Inside a gripper's jaw drive, this rod carries the force of a 40 mm air piston down to a sliding driver: 817 N down, 690 N up, a million times a year.

From its lower end face:
- The face stands on the driver's flat arm. An M6 screw from below reaches 12 mm in and must be tightened during assembly, with the cylinder's top still open.
- The piston's underside is at 31 mm. It is 10 mm thick and threaded M14 x 1.
- Between them runs a 16 mm rod seal.
- On top of the piston stands a coil spring with 14.3 mm inside diameter, which needs centring. It is squeezed to 14.5 mm when the piston is up.
- 60 a year.

One turned piece of stainless 303 does three jobs: sealing surface, piston seat and spring guide. Stainless keeps the 15.95 mm surface free of the rust that would wear the seal.

A shoulder at 31 mm takes the piston's push. A 2 mm relief lets the thread screw fully home. The upward pull goes through the M6 screw, 690 / 20 = 35 MPa, which it can bear at every stroke.

Above the thread the rod ends in a pin, 11.5 mm across and 5 mm long. It stands inside the spring and keeps it from wandering, and it is short enough to stay clear of the cover. Two flats on it, 10 mm apart, take a spanner from above while the lower screw is tightened, so the foot needs no key and the sealing surface isn't gripped. Overall length is 46 mm.

The part in CadQuery (millimetres):

```python
"""Clamp rod."""

import math
import cadquery as cq

ROD_D = 16
ROD_THREAD = 14
SPANNER_FLATS = 10
PISTON_L = 10
WIPER_H = 4
WIPER_LIP = 1
SEAL_STACK = WIPER_H + 2 * WIPER_LIP
BODY_H = 58
BODY_Z = 76
CLAMP_STROKE = 24
BODY_LIP_H = 5.5
END_GAP = 0.5
CLAMP_PISTON_Z = BODY_Z + BODY_H + BODY_LIP_H + END_GAP - PISTON_L
BODY_FLOOR = CLAMP_PISTON_Z - CLAMP_STROKE - END_GAP - BODY_Z
BODY_ROOM = BODY_FLOOR - SEAL_STACK
SPRING_PIN = (11.5, 5)
ARM_T = 8
DRIVER_Z = BODY_Z + BODY_ROOM - END_GAP - ARM_T
CLAMP_ROD_L = CLAMP_PISTON_Z - DRIVER_Z - ARM_T
PITCH = {6: 1}
DRILL_POINT = math.tan(math.radians(20))
LEAD_IN = 0.4


def pilot(d, depth):
    """Diameter and depth of the drill that goes ahead of a tap."""
    return round(d - PITCH[d] + 0.01, 1), depth + 1.5 * PITCH[d] + 0.2


def tapped(d, screw):
    """A thread for a screw that goes in so far."""
    depth = screw + 1.5 * PITCH[d] + 0.1
    pilot_d, pilot_depth = pilot(d, depth)
    return [
        (0, 0),
        (d / 2, 0),
        (d / 2, depth),
        (pilot_d / 2, depth),
        (pilot_d / 2, pilot_depth),
        (0, pilot_depth + pilot_d / 2 * DRILL_POINT),
    ]


def turned(profile):
    """A body of revolution about z from (radius, height) points."""
    return cq.Workplane("XZ").polyline(profile).close().revolve(360, (0, 0), (0, 1))


RELIEF_W, ROD_FIT = 2, 0.05  # width of the thread relief; what the rod's diameter is under 16
ROD_R = (ROD_D - ROD_FIT) / 2
THREAD_R = ROD_THREAD / 2
THREAD_RELIEF_R = 6.2


def piston_end(length):
    """The piston's seat, below the spring pin: shoulder, relief and the M14 x 1 thread."""
    top = length + PISTON_L
    return [
        (ROD_R, length - 0.3),
        (ROD_R - 0.3, length),
        (THREAD_RELIEF_R, length),
        (THREAD_RELIEF_R, length + RELIEF_W),
        (THREAD_R, length + RELIEF_W),
        (THREAD_R, top - 0.7),
        (THREAD_R - 0.7, top),
    ]


ROD_FOOT = [(ROD_R - LEAD_IN, 0), (ROD_R, LEAD_IN)]
ROD_END_HOLE = tapped(6, 13)


def spring_pin():
    """The clamp rod's tip, which centres the spring and takes a spanner."""
    top, (pin_d, pin_l) = CLAMP_ROD_L + PISTON_L, SPRING_PIN
    return [(pin_d / 2, top), (pin_d / 2, top + pin_l - 0.5), (pin_d / 2 - 0.5, top + pin_l)]


blank = turned([(0, 0), *ROD_FOOT, *piston_end(CLAMP_ROD_L), *spring_pin(), (0, spring_pin()[-1][1])])

flat_y = (SPANNER_FLATS + ROD_D) / 2
flats = (
    cq.Workplane("XY", origin=(0, 0, CLAMP_ROD_L + PISTON_L))
    .pushPoints([(0, -flat_y), (0, flat_y)])
    .rect(2 * ROD_D, ROD_D)
    .extrude(SPRING_PIN[1])
)

result = blank.cut(flats).cut(turned(ROD_END_HOLE))
```
